- Closes the left side of the tower that carries the boom's mast, and helps to hold the mast upright sideways.
- Datum: x rearwards from the front face of the tower's bulkhead, y outward from the machine's centre, z up from the side sill's top.
- Its outside continues the removable hood in front: upright at y = 315 up to z = 425, then sloping in to y = 164 at z = 466, then level.
- It ends inboard at the mast plate's face, y = 72.
- The rear edge is flush with the outer face of a 10 mm back plate, which fits inside the shell. That face starts at x = 117 and leans rearwards by 13.5 degrees.
- Load: the hung load, 55 mm off centre on a 1.5 degree lean, puts about 0.9 kN m sideways on the mast's root.
- Rain and knocks on building sites.
- 150 left-hand pieces a year.

Three flat faces have to meet without gaps and pass a sideways moment from mast to sill. I make them as one laser-cut blank of 6 mm S235 with two bends, of about 75 and 15 degrees. Three separate plates would need two long seams on the most visible corners.

The inside bend radius is 8 mm. The bends run straight along the machine, so an ordinary press brake makes both.

The front edge is square to the bends. The rear edge is cut to follow the 13.5 degree lean, so the piece grows from 117 mm deep at the sill to 229 mm at the top and comes flush with the back plate's outer face without trimming. The blank's edge runs slantwise across the 75 degree bend too, from the upright face's corner to the sloping face's. A square edge there would stop up to 3.2 mm short of the lean, with a step at the sloping face. Mild steel is enough, as the shell works as a closed box once it is welded to sill, bulkhead, back and mast. It is coated with that weldment.

CAD program (build123d, mm):

```python
"""Left shell, drawn where it lies in the machine: x from the front axle, z from the floor, left is -Y. The brief's datum is at x = 943, z = 264."""

import math
from itertools import combinations
from build123d import *

HEAVY = 12
SILL_TOP = 264
HALF = 315
SHOULDER_Z = 689
CROWN_Y = 164
CROWN_Z = 730
TOWER_X = 943
BACK_X, BACK_LEAN, SHELL_T = 1060, 13.5, 6
MAST_Y = 60
MAST_OUT = MAST_Y + HEAVY


def fold(faces, t, r):
    """Adds sheet metal inside the given outer faces, bent at inside radius r wherever two of them share an edge."""
    faces = [[Vector(*p) for p in face] for face in faces]
    middle = sum((sum(face, Vector()) / len(face) for face in faces), Vector()) / len(faces)
    normal = lambda face: sum((a.cross(b) for a, b in zip(face, face[1:] + face[:1])), Vector()).normalized()
    faces = [face if normal(face).dot(face[0] - middle) > 0 else face[::-1] for face in faces]
    way = lambda i, k: (faces[i][(k + 1) % len(faces[i])] - faces[i][k]).normalized()
    angle = lambda i, j: normal(faces[i]).get_angle(normal(faces[j]))
    rims = [(i, k) for i, face in enumerate(faces) for k in range(-1, len(face) - 1)]
    bends = [((i, a), (j, b)) for (i, a), (j, b) in combinations(rims, 2)
             if i != j and all((p - faces[i][a]).cross(way(i, a)).length < 0.01 for p in (faces[j][b], faces[j][b + 1]))]
    setback = {(i, k % len(faces[i])): (r + t) * math.tan(math.radians(angle(one[0], other[0])) / 2) for one, other in bends for i, k in (one, other)}
    flats = [[p + (way(i, k) * setback.get((i, (k - 1) % len(face)), 0) - way(i, k - 1) * setback.get((i, k), 0)) / way(i, k - 1).cross(way(i, k)).dot(normal(face))
              for k, p in enumerate(face)] for i, face in enumerate(faces)]
    for flat in flats:
        extrude(Face(Wire.make_polygon(flat)), t, dir=-normal(flat))
    for (i, a), (j, b) in bends:
        along, inward, root = way(i, a), -normal(faces[i]), flats[i][a]
        _, start, end, _ = sorted((p - root).dot(along) for p in (root, flats[i][a + 1], flats[j][b], flats[j][b + 1]))
        edge = [root + along * start, root + along * end]
        revolve(Face(Wire.make_polygon([*edge, edge[1] + inward * t, edge[0] + inward * t])), Axis(root + inward * (r + t), along), angle(i, j))


def back_x(z):
    return BACK_X + (z - SILL_TOP) * math.tan(math.radians(BACK_LEAN))


side = -1

y, crown, mast = side * HALF, side * CROWN_Y, side * MAST_OUT
strip = lambda a, b: [(TOWER_X, *a), (back_x(a[1]), *a), (back_x(b[1]), *b), (TOWER_X, *b)]
with BuildPart() as p:
    fold([strip((y, SILL_TOP), (y, SHOULDER_Z)), strip((y, SHOULDER_Z), (crown, CROWN_Z)), strip((crown, CROWN_Z), (mast, CROWN_Z))], SHELL_T, 8)
    # fold ends its bends square; this wedge carries the 75 degree bend's rear edge along the lean to the sloping face.
    # It is drawn flush with the back's outer face; the laser's edge, square to the sheet, stands up to 1.4 proud of that inside
    square = p.faces().filter_by(Axis.X).sort_by(Axis.X)[-3]  # behind it lie only the ends of the 15 degree bend and the level top
    corner = square.edges().sort_by(Axis.Z)[0] @ 0.5
    with BuildPart():
        extrude(square, 4, dir=(1, 0, 0))
        split(bisect_by=Plane(corner, z_dir=(1, 0, -math.tan(math.radians(BACK_LEAN)))), keep=Keep.BOTTOM)

result = p.part
```
